- Keeps rain out between a drone's canopy and the flat plate under it. The canopy comes off at every battery change.
- Centre of the plate is the datum. The plate's edge has eight flat-ended lobes, 45° apart, reaching 177.5 mm, each flat 53.7 mm wide. Hollow arcs between them come in to 157.5 mm.
- The canopy's rim is 1.6 mm thick and follows the same shape with rounded corners, its outer skin at about 176.3 mm on the lobes and 156.8 mm in the hollows. Its screws hold it 2.9 mm above the plate.
- Eight screw heads, 5.5 mm across, stand on the plate at 151 mm radius, in the middle of each hollow.
- Eight brackets, 10 mm wide, take the canopy's screws. They stand on the plate in the middle of each flat and reach out to 173.2 mm.
- The rim is thin plastic, so the seal must press lightly.
- 60 a year.

A light seal that is squeezed again after every battery change calls for soft foam. It must be closed-cell, such as EPDM, or the rain soaks through. It is cut by laser from 4 mm sheet, which needs no tool for 60 a year. The rim stands 2.9 mm up, so it squeezes the foam by 1.1 mm, or 28 %.

The band's outer edge follows the plate's edge, and its inner edge is a true 4 mm offset of the outer one. On the flats and in the middle of the hollows the whole 1.6 mm rim lands on foam. Beside the corners the rim hangs a little over the plate's edge, and about 1 mm of it or more lands on foam. An inner edge with the same corner angles, and merely 4 mm less reach and hollow radius, would narrow the band to 2.3 mm there. Only 0.6 mm of the rim would land on it, which is too little to seal if the rim sits slightly off. The flats can't be wider, as the brackets stand 0.3 mm inside them. The corners still need a leak test.

In the hollows the inner edge comes to 153.5 mm, and the screw heads reach 153.75 mm. A 6 mm round relief at each head keeps the foam flat on the plate and still leaves 3.5 mm of band. The ring is one piece, so there is no joint to leak, and it is bonded to the plate so that it stays put when the canopy lifts off.

The model, in OpenSCAD:

```openscad
// Canopy gasket.

$fn = 96;

LOBE_REACH = 177.5;
LOBE_ANGLE = 8.6;
FLUTE_R = 157.5;
WALL_BOSS_R = 151;
GASKET_T = 4;
GASKET_W = 4;
eps = 0.01;

// A hollow's arc runs through the lobe corners beside it and the radius FLUTE_R.
corner_r = LOBE_REACH / cos(LOBE_ANGLE);
hollow_depth = corner_r * cos(22.5 - LOBE_ANGLE) - FLUTE_R;
hollow_half = corner_r * sin(22.5 - LOBE_ANGLE);
hollow_r = (pow(hollow_depth, 2) + pow(hollow_half, 2)) / (2 * hollow_depth);

// Eight flat-ended lobes with hollows between them, all lying inset in from the plate's edge.
module lobed(inset = 0) {
    difference() {
        rotate(22.5)
            circle(r = (LOBE_REACH - inset) / cos(22.5), $fn = 8);
        for (angle = [0:45:315])
            rotate(22.5 + angle)
                translate([FLUTE_R + hollow_r, 0])
                    circle(r = hollow_r + inset, $fn = 360);
    }
}

module wall_holes() {
    for (angle = [0:45:315])
        rotate(22.5 + angle)
            translate([WALL_BOSS_R, 0])
                circle(r = 3);
}

module canopy_gasket() {
    difference() {
        linear_extrude(height = GASKET_T)
            lobed();
        translate([0, 0, -eps])
            linear_extrude(height = GASKET_T + 2 * eps)
                union() {
                    // The room inside the band
                    lobed(GASKET_W);
                    wall_holes();
                }
    }
}

canopy_gasket();
```
